- Lies between wafers in a shipping box, and under and over the stack, so that each wafer face rests on something soft.
- Wafers: 100 ± 0.5 mm across, 0.525 mm thick, up to four in a box.
- Five of these always stay in the box. Measured from the pocket's floor, the shut lid's lining is at 20 mm. The five should just fill that height without wafers.
- The round pocket may close to 100.7 mm at its foot; the part must drop in and lift out freely.
- A full stack should press on the lid with no more than 10 N.
- It must not scratch, shed or hold a static charge.
- 100,000 a year.

Five equal discs in 20 mm makes each 4 mm thick. Four wafers then squeeze the stack by up to 2.1 mm, or 10.5%.

The foam is a soft anti-static grade, about 3 kPa at 40% squeeze. If pressure rose evenly with squeeze, that would give roughly 3 kPa × 10.5/40 × 7,930 mm² = 6 N. Soft foams often push harder than that at a small squeeze, so the limit of 10 N is to be tested. Thickness matters more than diameter: the sheet is split to within 0.1 mm, because five errors add up to 0.5 mm, nearly one wafer's worth of squeeze.

At 100.5 mm across, the disc is as wide as the largest wafer and still has 0.2 mm to spare at the pocket's tightest place. It is a plain circle with no right way up, die-cut from sheet, which suits 100,000 a year.

The model, in build123d:

```python
"""Separator disc."""

from build123d import *

disc_d = 100.5
disc_t = 4  # split to within 0.1

with BuildPart() as disc:
    with BuildSketch():
        Circle(disc_d / 2)
    extrude(amount=disc_t)

result = disc.part
```
